- Couples a servo's output shaft to the potentiometer that reads its angle. Any play here is a position error, so none is allowed.
- Heights are from the top of the potentiometer's bush. Its shaft rises to 1.5; the output's end comes down from above to 1.6. Both are 1.6 across with two flats 1.0 apart.
- It turns in a bore 6.5 across that ends at 3.1.
- Only the potentiometer's light drag has to be carried, through 180 degrees at most.
- Assembly: pushed onto the potentiometer first, then onto the output's end unseen, from below.
- 0 to 40 °C outside, warmer within; some grease. 20,000 a year.

A slot that slides over the flats needs clearance, and clearance is play. The key is therefore a spring: a ring 6.2 across and 0.8 thick, with two jaws that face each other 0.91 apart. On flats of 1.0 they are forced open by 0.09. For a thin ring the strain is 1.07 x 0.8 x 0.09 / 2.7², a little over 1%, or about 1.2% with the ring's curvature, which acetal takes.

The height of 2.8 lets the jaws reach both shafts about equally and leaves 0.15 at each end of the room. The jaws are 1.3 wide, to cover the 1.25 flats, and join the ring with 0.4 fillets where it bends. Chamfers of 0.3 at both ends of the jaws lead the shafts in, so the key fits either way up.

It is injection moulded with the gate behind one jaw. The flows then meet in the other jaw and not in the part that springs.

CAD program (build123d, mm):

```python
"""Potentiometer key. A ring that springs oval, by 1.2% of strain, as its two jaws go over the flats; either way up.
Origin on its underside, which sits 0.15 above the top of the potentiometer's bush."""

from build123d import *

LEAD_IN = 0.3
SMALL_LEAD_IN = 0.2
KEY_D, KEY_WALL, KEY_H, KEY_JAW_W, KEY_FILLET, KEY_PINCH = 6.2, 0.8, 2.8, 1.3, 0.4, 0.09
POT_FLATS = 1


def ring_of(part, diameter, z):
    """The round edges of that diameter at that height."""
    return [e for e in part.edges().filter_by(GeomType.CIRCLE) if abs(2 * e.radius - diameter) < 1e-3 and abs(e.arc_center.Z - z) < 1e-3]


gap = POT_FLATS - KEY_PINCH
with BuildPart() as key:
    with BuildSketch() as ring:
        Circle(KEY_D / 2)
        Circle(KEY_D / 2 - KEY_WALL, mode=Mode.SUBTRACT)
        Rectangle(KEY_JAW_W, KEY_D - KEY_WALL)
        fillet(ring.vertices().filter_by_position(Axis.X, -KEY_JAW_W, KEY_JAW_W), KEY_FILLET)
        Rectangle(KEY_JAW_W, gap, mode=Mode.SUBTRACT)
    extrude(amount=KEY_H)
    chamfer(key.edges().filter_by(Axis.X).filter_by_position(Axis.Y, -gap, gap), LEAD_IN)
    chamfer(ring_of(key, KEY_D, 0) + ring_of(key, KEY_D, KEY_H), SMALL_LEAD_IN)

result = key.part
```
